- Job: slide on the floor of the cut under a mud cutter and bear its downward pull. It is also the floor of the suction box behind the drum.
- Datum: the drum's axis; x ahead.
- Floor of the cut: 99 mm below the axis.
- Drum: 100 mm radius over its teeth.
- Two cheeks stand on the shoe, with outer faces 117.7 mm left and 114.5 mm right of the middle.
- The suction box's rear frame stands on it, back to x −155.
- The hood round the drum, 104 mm inside radius, ends on the shoe's upper face at x −57 and is welded there.
- Load: 3,700 N upwards from the floor when the drum stalls.
- It is pushed ahead through sand, pebbles and cemented silt.
- Five a year.

Constant sliding on grit decides the material: wear steel of 450 HB, laser cut at 6.35 mm and welded with preheat.

The plate is 246 mm wide, so it stands 5.3 mm and 8.5 mm beyond the cheeks, and each ledge takes a 4 mm fillet weld. On a plate of 240 mm the left ledge would be only 2.3 mm, which is 1.7 mm too narrow for the weld, and its edge would melt away. The plate runs from x −155, under the rear frame, to x −38. Over 117 × 246 mm the stalled drum's 3,700 N is only 0.13 MPa, so the shoe slides and does not dig in.

The front edge must come close behind the teeth to pick up loosened spoil. It is ground at 30° on the upper face only, down to a 1 mm land. That keeps the underside flat on the floor, leads spoil up into the hood, and leaves 4 mm to the teeth.

CAD program (build123d, mm):

```python
"""Hood shoe. Slides on the floor of the cut, bears the cutter's reaction, and is the floor of the suction box.

x is measured ahead from the drum's axis, y to the left from the middle; z = 0 is the underside, 99 mm below the axis.
"""

import math
from build123d import *

LID_T = 6.35
BEVEL_ANGLE = 30
BEVEL_LAND = 1
SOLE_X = (-155, -38)
SOLE_Y = 123  # leaves a ledge for the fillet weld outside each cheek
CUT = Mode.SUBTRACT


def polar(r, angle):
    return Vector(r, 0).rotate(Axis.Z, angle)


def block(x0, x1, y0, y1, z0, z1, mode=Mode.ADD):
    with Locations(((x0 + x1) / 2, (y0 + y1) / 2, (z0 + z1) / 2)):
        Box(x1 - x0, y1 - y0, z1 - z0, mode=mode)


def bevel(edge, inward, length, t=LID_T, both=False, land=BEVEL_LAND):
    """Grinds the cutting edge that runs from a point, with the metal on its left: on the upper face, or on both."""
    drop = (t - land) / (2 if both else 1)
    run = drop / math.tan(math.radians(BEVEL_ANGLE))
    with BuildSketch(Plane(edge, x_dir=polar(1, inward), z_dir=polar(1, inward - 90))) as wedge:
        Polygon((0, t - drop), (run, t), (0, t), align=None)
        if both:
            Polygon((0, 0), (run, 0), (0, drop), align=None)
    extrude(wedge.sketch, length, mode=CUT)


with BuildPart() as shoe:
    block(*SOLE_X, -SOLE_Y, SOLE_Y, 0, LID_T)
    fillet(shoe.edges().filter_by(Axis.Z).group_by(Axis.X)[0], 2)
    bevel((SOLE_X[1], -SOLE_Y), 180, 2 * SOLE_Y)

result = shoe.part
```
